Six of these fins stand one above another in each cryopump, so we need 1,800 a year. They work below 20 K in high vacuum. Nitrogen and argon freeze on their bare faces. The upper face also carries a 2 mm layer of bonded charcoal for hydrogen, which stops 8 mm short of the rim, measured on the slant, and must be sheltered from gas that arrives level or from the inlet below.

The fins are 20 mm apart. Each rests at its middle on a shoulder 58 mm across, and is centred on a 55 mm spigot. All its heat leaves there; reckon with 5 W for the six.

The shield's wall is 146 mm from the axis. A thermometer bulb lies 0.5 mm below the seat of the lowest fin, out to 59 mm from the axis, so nothing may hang lower than the seat. The mass has to be cooled at every start, within two hours.

Shelter for the charcoal decides the shape. The fin is a dish that opens upward: a flat out to 58 mm from the axis, then a cone at 35°, 30 mm long on the slant. Its rim stands 18.8 mm high, only 1.2 mm below the level of the next fin's flat. A level or rising ray either strikes the outside of the rim or passes over it, above the charcoal. Between the cones about 14 mm stays open above the charcoal for gas.

It is spun from soft OFHC copper, 0.5 mm thick, on a simple mandrel, and nickel plated. One fin weighs 236 cm² × 0.05 cm × 8.96 g/cm³ = 106 g, which helps the two-hour start. Thin copper still conducts enough: with 1,000 W/(m·K), 0.83 W from the rim costs 0.83 × ln(86/29) / (2π × 1,000 × 0.0005) = 0.3 K.

The hole is 55.1 mm, which leaves a solder gap on the spigot. The fin is 172.6 mm across, well clear of the shield.

CAD program (CadQuery, mm):

```python
"""Array fin."""

import math

import cadquery as cq

BRAZE = 0.1
ARRAY_SPIGOT = 55
FIN_R = 58
FIN_BEND = 6
FIN_ANGLE = 35
FIN_T = 0.5
FIN = (ARRAY_SPIGOT + BRAZE, FIN_R, FIN_BEND, FIN_ANGLE, 30, FIN_T)


def make_dish(hole, flat, bend, angle, slant, t):
    def on_bend(radius, degrees):
        a = math.radians(degrees)
        return flat + radius * math.sin(a), bend + t - radius * math.cos(a)

    return (
        cq.Workplane("XZ")
        .moveTo(hole / 2, 0)
        .lineTo(flat, 0)
        .threePointArc(on_bend(bend + t, angle / 2), on_bend(bend + t, angle))
        .polarLine(slant, angle)
        .polarLine(t, angle + 90)
        .lineTo(*on_bend(bend, angle))
        .threePointArc(on_bend(bend, angle / 2), (flat, t))
        .lineTo(hole / 2, t)
        .close()
        .revolve(360, (0, 0, 0), (0, 1, 0))
    )


result = make_dish(*FIN)
```
